- Holds a bearing pair in the underside of a robot arm and keeps dirt from it.
- Datum: bearing axis and the housing's face, with depths measured upward into the housing.
- Bearing seat: Ø95 mm. The outer ring's face lies 2 mm deep, give or take a few tenths.
- Housing threads: six M4, 10 mm deep, on Ø106 mm.
- A hub turns inside at up to 200 rpm. Its neck is Ø70 mm; its Ø130 mm head begins 6 mm below the housing's face. The hub goes in from below, after this part is screwed on.
- Load: clamping the outer rings, plus about 80 N of hanging weight.
- Press-shop air, visible from below; a 1 mm probe must stay out.
- 200 needed a year.

Only 6 mm lie between the housing and the turning head, so the ring ends 5 mm below the face and leaves 1 mm. Countersunk M4 screws keep their heads within that.

A spigot of Ø94.9 mm enters the seat and presses on the outer ring. The flange stays 0.7 mm off the housing. That gap takes up the ring's few tenths of stray, so the screws always clamp the bearing and never just the housing.

Below the spigot the bore closes from 86 to 71 mm. The lip runs 0.5 mm from the neck: too narrow for the probe, and free of friction and wear.

The ring is turned from C45 tube, spigot first, and chrome plated because it shows.

The part in CadQuery (millimetres):

```python
"""Hub retainer."""

import cadquery as cq

HUB_RING_D = 118
RETAINER_T = 5
RETAINER_SPIGOT = 2
HUB_BEARING = (60, 95, 18)
RETAINER_GAP = 0.7  # more than the outer ring's face can stray in depth
CLEARANCE = {3: 3.4, 4: 4.5, 5: 5.5, 6: 6.6, 8: 9, 10: 11}
COUNTERSINK = 2.24  # ISO 10642: head over thread

HUB_RETAINER_CIRCLE, HUB_SHOULDER_D = 106, 86
HUB_NECK_D = 70


def retainer(bore, bearing, outside, lip):
    """z = 0 is the housing's face, and +Z points out of the housing: down, as fitted. The spigot clamps the bearing's outer ring, and the flange stays clear. A lip closes round the shaft as a gap seal."""
    spigot = bearing[1] - 0.1
    flange = (
        cq.Workplane("XY", origin=(0, 0, RETAINER_GAP))
        .circle(outside / 2)
        .circle(lip / 2)
        .extrude(RETAINER_T - RETAINER_GAP)
        .faces(">Z").edges().chamfer(0.3)
        .faces("<Z").edges(cq.selectors.RadiusNthSelector(0)).chamfer(0.3)
    )
    spigot_ring = (
        cq.Workplane("XY", origin=(0, 0, -RETAINER_SPIGOT))
        .circle(spigot / 2)
        .circle(bore / 2)
        .extrude(RETAINER_SPIGOT + RETAINER_GAP)
        .faces("<Z").edges().chamfer(0.3)
    )
    return flange.union(spigot_ring)


def retainer_holes(body, count, circle, d=4):
    return (
        body.faces(">Z")
        .workplane(origin=(0, 0, 0))
        .polarArray(circle / 2, 0, 360, count)
        .cskHole(CLEARANCE[d], COUNTERSINK * d + 0.1, 90)
    )


HUB_RETAINER = retainer(HUB_SHOULDER_D, HUB_BEARING, HUB_RING_D, HUB_NECK_D + 1)

result = retainer_holes(HUB_RETAINER, 6, HUB_RETAINER_CIRCLE)
```
